A belt wanders sideways on its pulley and would rub on the housing. One flange at each end of the teeth must stop it. Take the end face of the teeth as datum.

- The pulley's journal is 20.01 mm in diameter.
- The belt's back runs at 23.4 mm radius.
- The housing bore round the pulley is 48 mm.
- The bearing stands 1.5 mm from the datum. Its inner ring turns with the pulley and is 25.9 mm across; outside that, everything stands still.
- The bearing is pressed on after the flange and stays in place.
- The belt's side force is light. 6,000 a year.

The flange has to reach past the belt yet miss the bore. A 47 mm rim stands 0.1 mm above the belt's back and leaves 0.5 mm to the housing all round.

The rim is 1 mm thick. A 24 mm boss brings the total to 1.5 mm, so the bearing's inner ring clamps the flange against the teeth, while the rim runs 0.5 mm clear of the standing outer ring. At 24 mm the boss touches the inner ring only.

The 20.1 mm bore slips over the journal. Since the flange is trapped, it needs no press fit, screw or glue. It is turned from 6061 and parted off, then tumbled to take off the burrs that would cut the belt.

The model, in FreeCAD:

```python
"""Pulley flange. Lies on the teeth's end at z = 0; the bearing's inner ring is pressed home against its boss."""

import FreeCAD as App
import Part
from FreeCAD import Vector

BEARING_AT = 14.5
PULLEY_W = 26
PULLEY_SHOULDER = 24
PULLEY_RIM_D, PULLEY_RIM_T, PULLEY_RIM_BORE = 47, 1, 20.1  # the flanges keep the belt 1 off the walls of its way through the housing

boss_h = BEARING_AT - PULLEY_W / 2

flange = Part.makeCylinder(PULLEY_RIM_D / 2, PULLEY_RIM_T)
flange = flange.fuse(Part.makeCylinder(PULLEY_SHOULDER / 2, boss_h))
flange = flange.cut(Part.makeCylinder(PULLEY_RIM_BORE / 2, boss_h + 2, Vector(0, 0, -1)))

result = flange.removeSplitter()
Part.show(result)
```
